This shaft takes the drive from a friction wheel into a closed, greased worm gear. Distances are from the outer face of the front bearing.
- Front bearing 688 (8 × 16 × 5) at 0 to 5, its outer ring pressed into the housing.
- Rear bearing 688 at 99 to 104, its outer ring free to slide in a cap, up to a shoulder at 104.3 that takes the worm's rearward thrust.
- Worm wheel: 30 teeth, module 1, 32.4 across, centred at 49.05, axis 21.21 away and square to the shaft. Ratio 15:1.
- Lip seal for an 8 mm shaft at 107 to 111.
- Friction wheel: 8 mm bore, hub at 116 to 132, held by an M4 set screw at 128. Its rim, at 121, is pressed sideways with 24 N.
- Up to 1,035 rpm and 0.2 N m.
- 2,000 shafts a year.

Ratio and wheel fix a two-start worm of module 1. I give it a 12 mm pitch diameter, which suits the centre distance, and 24 mm of thread, where the wheel's tips meet it over about 16. The shaft beside the thread is 9.3, just under the thread's root of 9.5, so the chasing tool runs out clear.

The steel is 16MnCr5, turned in one piece and case hardened on the thread and on the seal track, which needs at least 45 HRC under the lip. Journals, seal track and friction wheel seat are ground afterwards. The front journal is 7.99 and slides into its bearing, whose outer ring is already tight. The rear journal is 8.006 and takes its inner ring tight. Beyond it the shaft drops to 7.98, so that bearing slides on freely up to its seat. A flat at 128 receives the set screw. The seal comes on over this end, where the 0.3 mm chamfer and the sharp edges of the flat, from 125 to 131, would cut its bare lip. So the cap goes on over a greased mounting sleeve, which covers the shaft from its end to 118 and is then drawn off. The sleeve's nose tapers to 6 mm, and its 0.25 mm wall stretches the lip only some 0.5 mm more than the shaft does. From 118 the lip slides on the ground shaft to its place.

The rim's 24 N hangs 19.5 mm outside the rear bearing: 468 N mm on an 8 mm shaft is about 9 MPa.

The model, in CadQuery:

```python
"""Fast worm. The shaft lies along z, and the front bearing's outer face is at z = -25: add 25 to z for the distance from that face."""

from math import asin, pi, radians, tan
import cadquery as cq

RING_Y = 96
MODULE, STARTS, WORM_D, WORM_START, WORM_END = 1, 2, 12, 12, 36
BEARING_W = 5
BEARING_BORE = 8
JOURNAL = BEARING_BORE + 0.006
SLIP_JOURNAL = BEARING_BORE - 0.01
FRONT_BEARING = -25
REAR_BEARING = 74
RING_SCREW = RING_Y + 7
FAST_END_D, FAST_END = 7.98, (REAR_BEARING + BEARING_W + 1, RING_SCREW + 4)  # the seal's track (DIN 3760) and the friction wheel's seat, plunge ground after hardening
SHAFT_D = 9.3
WORM_TOP = WORM_D + 2 * MODULE
EDGE = 0.3

lead_angle = asin(MODULE * STARTS / WORM_D)
lead = round(pi * WORM_D * tan(lead_angle), 3)
step = lead / STARTS


def groove_width(d):
    """The axial width of a worm's groove at diameter d; it holds the backlash."""
    return step / 2 + 0.12 + (d - WORM_D) * tan(radians(20))


def worm_grooves():
    """A right-hand worm's grooves, turn by turn; one faces +x at the middle of its length."""
    root, top = WORM_D - 2.5 * MODULE, WORM_D + 2 * MODULE + 0.4
    outline = [(d / 2, s * groove_width(d) / 2) for d, s in ((root, -1), (top, -1), (top, 1), (root, 1))]
    helix = cq.Wire.makeHelix(lead, lead, WORM_D / 2)
    turn = cq.Workplane("XZ").polyline(outline).close().sweep(helix, isFrenet=True, clean=False)
    reach = int((WORM_END - WORM_START) / 2 / step) + 1
    return [turn.translate((0, 0, (WORM_START + WORM_END) / 2 + k * step)) for k in range(-reach - STARTS, reach + 1)]


# the shaft's outline as (diameter, z); edges that stand out are chamfered
ground_step = (JOURNAL - FAST_END_D) / 2
outline = [
    (0, FRONT_BEARING),
    (SLIP_JOURNAL - 2 * EDGE, FRONT_BEARING),
    (SLIP_JOURNAL, FRONT_BEARING + EDGE),
    (SLIP_JOURNAL, FRONT_BEARING + BEARING_W),
    (SHAFT_D - 2 * EDGE, FRONT_BEARING + BEARING_W),
    (SHAFT_D, FRONT_BEARING + BEARING_W + EDGE),
    (SHAFT_D, WORM_START),
    (WORM_TOP - 2 * EDGE, WORM_START),
    (WORM_TOP, WORM_START + EDGE),
    (WORM_TOP, WORM_END - EDGE),
    (WORM_TOP - 2 * EDGE, WORM_END),
    (SHAFT_D, WORM_END),
    (SHAFT_D, REAR_BEARING - EDGE),
    (SHAFT_D - 2 * EDGE, REAR_BEARING),
    (JOURNAL, REAR_BEARING),
    (JOURNAL, FAST_END[0] - ground_step),
    (FAST_END_D, FAST_END[0]),
    (FAST_END_D, FAST_END[1] - EDGE),
    (FAST_END_D - 2 * EDGE, FAST_END[1]),
    (0, FAST_END[1]),
]

piece = (
    cq.Workplane("XZ")
    .polyline([(d / 2, z) for d, z in outline])
    .close()
    .revolve(360, (0, 0, 0), (0, 1, 0))
)
for gap in worm_grooves():
    piece = piece.cut(gap, clean=False)

# the set screw's flat; a mounting sleeve covers it and the shaft's end while the seal goes on
flat = cq.Workplane("XY").box(16, 3, 6, centered=(True, False, True)).translate((0, -3.5 - 3, RING_SCREW))

result = piece.cut(flat)
```
